Sixteen power LEDs shine down from a drone and leave 10 W of heat in their board. A plate above the board has to carry that heat to a set of cooling fins, and close the light's housing. Datum: plate centre, x right, y rearward.

- Housing above: rim 73 × 71 mm, corner radius 6, M2.5 screws from below at (±33.2, ±20).
- LED board below: 51 × 60 mm, with a tab on its right out to x 33.2, y −12.3 to 7.3; 2.8 mm holes at (±21.5, ±26), fixed from below. A 0.5 mm adhesive thermal pad joins it to the plate and seals round its sockets.
- Fins on top: 29 mm wide, y −1.8 to 34.2.
- Blower on top, ahead of the fins: 5 g, ear holes of 2.4 mm at (±14.5, −28.5), nuts reached from above.
- Two sockets on the board's back stand up through the plate: they need 6.4 × 16 mm at (28.2, −2.5) and 6.4 × 7.4 mm at (−20.5, 14).
- Damp outside air passes over the top.
- 400 a year.

The difficulty is that the blower takes the front, so the LEDs there have no fins above them. About 28 mm of the board's length, with 4.7 W, must send its heat rearward. In 1 mm aluminium 51 mm wide, that costs 4.7 × 0.028 / (2 × 138 × 0.001 × 0.051) = 9 K at the front edge. Half the thickness would double it, so I stay at 1 mm.

5052 sheet resists damp, and black anodising helps the plate radiate. The outline is the housing's rim, 73 × 71 with 6 mm corners, so the plate closes the box without a separate lid.

A 1 mm sheet holds no useful thread. Four 4.25 mm holes take self-clinching nuts for the LED board, and two 2 mm holes take clinched studs for the blower. These six are drilled in a jig, to +0.08/−0 mm: a clinched part slips into its hole, and the squeezed sheet flows into its groove. The usual nut's shank measures up to 4.22 mm, so a 4.2 mm hole could be 0.02 mm too tight for it; a 4.25 mm hole always lets it in. The 2.8 mm screw holes, the two windows and the outline are laser cut.

The model, in FreeCAD:

```python
"""Heat spreader."""

import FreeCAD as App
import Part
from FreeCAD import Vector

CORNERS = [(-1, 1), (1, 1), (1, -1), (-1, -1)]
BOX_W = 73
BOX_FRONT = -27
BOX_R = 6
BOX_L = 71
BOX_Y = BOX_FRONT + BOX_L / 2
DUCT_Y = 6
CLEAR_D = 2.8
CLINCH_HOLE = 4.25  # the nut's shank, up to 4.22, slips in
SPREADER_T = 1
BLOWER_Y = -17
BLOWER_EARS = [(-14.5, -11.5), (14.5, -11.5)]
BLOWER_STUD_D = 2
BLOWER_STUDS = [(x, BLOWER_Y + y) for x, y in BLOWER_EARS]
LIGHT_SCREWS = [(x * 33.2, y * 20) for x, y in CORNERS]
LED_SCREWS = [(x * 21.5, y * 26) for x, y in CORNERS]
SLOT_X = 28.2
SLOT_Y = DUCT_Y - BOX_Y
SLOT_W = 6.4
SLOT_L = 16
BLOWER_SLOT_X, BLOWER_SLOT_Y, BLOWER_SLOT_L = -20.5, 14, 7.4  # the window for the blower's socket, aside from the air's way


def rounded_box(x, y, width, length, radius):
    """A block of the spreader's thickness, centred on x, y, with its upright edges rounded."""
    box = Part.makeBox(width, length, SPREADER_T, Vector(x - width / 2, y - length / 2, 0))
    upright = [e for e in box.Edges if abs(e.CenterOfMass.z - SPREADER_T / 2) < 1e-6]
    return box.makeFillet(radius, upright)


def socket_windows():
    """Where the two sockets on the LED board's back stand through pad and spreader. The blower's is filled round its socket with neutral-cure silicone."""
    return [
        rounded_box(SLOT_X, SLOT_Y, SLOT_W, SLOT_L, 0.5),
        rounded_box(BLOWER_SLOT_X, BLOWER_SLOT_Y, SLOT_W, BLOWER_SLOT_L, 0.5),
    ]


def holes(points, diameter):
    return [Part.makeCylinder(diameter / 2, SPREADER_T + 2, Vector(x, y, -1)) for x, y in points]


spreader = rounded_box(0, 0, BOX_W, BOX_L, BOX_R)
cutters = holes(LIGHT_SCREWS, CLEAR_D)
cutters += holes(LED_SCREWS, CLINCH_HOLE)
cutters += holes(BLOWER_STUDS, BLOWER_STUD_D)
cutters += socket_windows()
spreader = spreader.cut(cutters)

result = spreader
Part.show(result)
```
